A seal's sleeve must turn with a 65 mm h7 shaft but stay free to slide 1 mm either way along it; this ring grips the shaft and drives the sleeve with up to 15 N m. Heights are from the sleeve's top edge. The sleeve end, 65 mm inside and 70 mm outside, has two opposite notches 30 mm wide and 8.5 mm deep. A retaining ring of 68.2 mm bore sits in it from 3.5 to 2.5 mm below the edge and must limit the upward travel. Two clamping rings surround the part up to 28.5 mm, drawn together with about 83 kN; their bores are cones of 15° half angle, about 71 mm at the outer ends. The grip must release when they are slackened. Make 200 a year.

The ring must close on the shaft at one end and stay whole at the other. It is turned from aged 17-4PH bar, which is strong and springs back, then milled and slit.

Outside are two cones, each 14.5 mm long, that match the clamping rings. Four slits, 1.6 mm wide, run down from the top and end in 3 mm holes. Below them a closed band joins the dogs; the lower cone grips less there.

The two dogs are 29.7 mm wide and 7.5 mm high, so in mid-travel the body stands 1 mm above the sleeve. A 68 mm waist lets the retaining ring in, and the 70 mm toe below it stops the upward travel after 1 mm.

At 15 N m each dog carries 15/(2 × 0.030) = 250 N. Its waist, 29.7 mm wide and 1.5 mm thick, is sheared at 6 MPa.

CAD program (FreeCAD, mm):

```python
"""Taper ring. Double cone, slit from the top, with two dogs that stand in the sleeve's notches.

z = 0 is at the dogs' feet, 6.5 mm below the sleeve's top edge in mid-travel.
SLEEVE_TOP, DOG_Z, COLLAR_Z and COLLAR_TOP are heights in the whole seal, and serve only to work out the ring's own height.
"""

from math import radians, sqrt, tan
import FreeCAD as App
import Part
from FreeCAD import Vector

SHAFT = 65
BORE = SHAFT + 0.05  # 65 F7: slides over an h7 shaft
BREAK = 0.5
SLIP = 0.1  # play of a loose fit
SHOULDER_D = 83
DOG_D, DOG_H, DOG_W, DOG_PLAY, DOG_TOE, FLOAT = 70, 7.5, 30, 0.3, 2, 1
KEEPER_BORE = 68.2
SLEEVE_TOP = 133.5
DOG_Z = SLEEVE_TOP + FLOAT - DOG_H
COLLAR_H = 30
COLLAR_Z = 132
TAPER, CONE_L, CONE_D = 15, 14.5, 71  # half angle, length and small end of both cones, which are greased
SLITS = 4
SLIT_W = 1.6
SLIT_L = 23
SLIT_HOLE = 3
COLLAR_TOP = COLLAR_Z + COLLAR_H
TAPER_RING_H = COLLAR_TOP - DOG_Z


def section(*corners):
    """Half section about z, from corners (diameter, z) or (diameter, z, chamfer)."""
    points = [Vector(0, d / 2, z) for d, z, *_ in corners]
    outline = []
    for i, point in enumerate(points):
        size = corners[i][2:]
        if size:
            for neighbour in (points[i - 1], points[(i + 1) % len(points)]):
                outline.append(point + (neighbour - point).normalize() * size[0])
        else:
            outline.append(point)
    return Part.Face(Part.makePolygon(outline + outline[:1]))


def cone(length):
    """Diameter of a clamping cone at this length from its small end."""
    return CONE_D + 2 * length * tan(radians(TAPER))


top, cones, waist = TAPER_RING_H, TAPER_RING_H - 2 * CONE_L, KEEPER_BORE - 2 * SLIP
profile = section((BORE, 0, BREAK), (DOG_D, 0, BREAK), (DOG_D, DOG_TOE), (waist, DOG_TOE), (waist, cones), (CONE_D, cones),
                  (cone(CONE_L), top - CONE_L), (CONE_D, top), (BORE, top, BREAK))
ring = profile.revolve(Vector(0, 0, 0), Vector(0, 0, 1), 360)

# Room beside the dogs
dog_w = DOG_W - DOG_PLAY
for y in (dog_w / 2, -dog_w / 2 - SHOULDER_D):
    ring = ring.cut(Part.makeBox(SHOULDER_D, SHOULDER_D, DOG_H, Vector(-SHOULDER_D / 2, y, 0)))

# Slits, each across the whole ring and ending in a round hole
w, r = SLIT_W / 2, SLIT_HOLE / 2
hole_z = top - SLIT_L
neck = hole_z + sqrt(r**2 - w**2)
y = -SHOULDER_D
arc = Part.Arc(Vector(-w, y, neck), Vector(0, y, hole_z - r), Vector(w, y, neck)).toShape()
sides = Part.makePolygon([Vector(w, y, neck), Vector(w, y, top), Vector(-w, y, top), Vector(-w, y, neck)])
slit = Part.Face(Part.Wire([arc] + sides.Edges)).extrude(Vector(0, 2 * SHOULDER_D, 0))
for i in range(SLITS // 2):
    ring = ring.cut(slit.rotated(Vector(0, 0, 0), Vector(0, 0, 1), i * 360 / SLITS))

result = ring
Part.show(result)
```
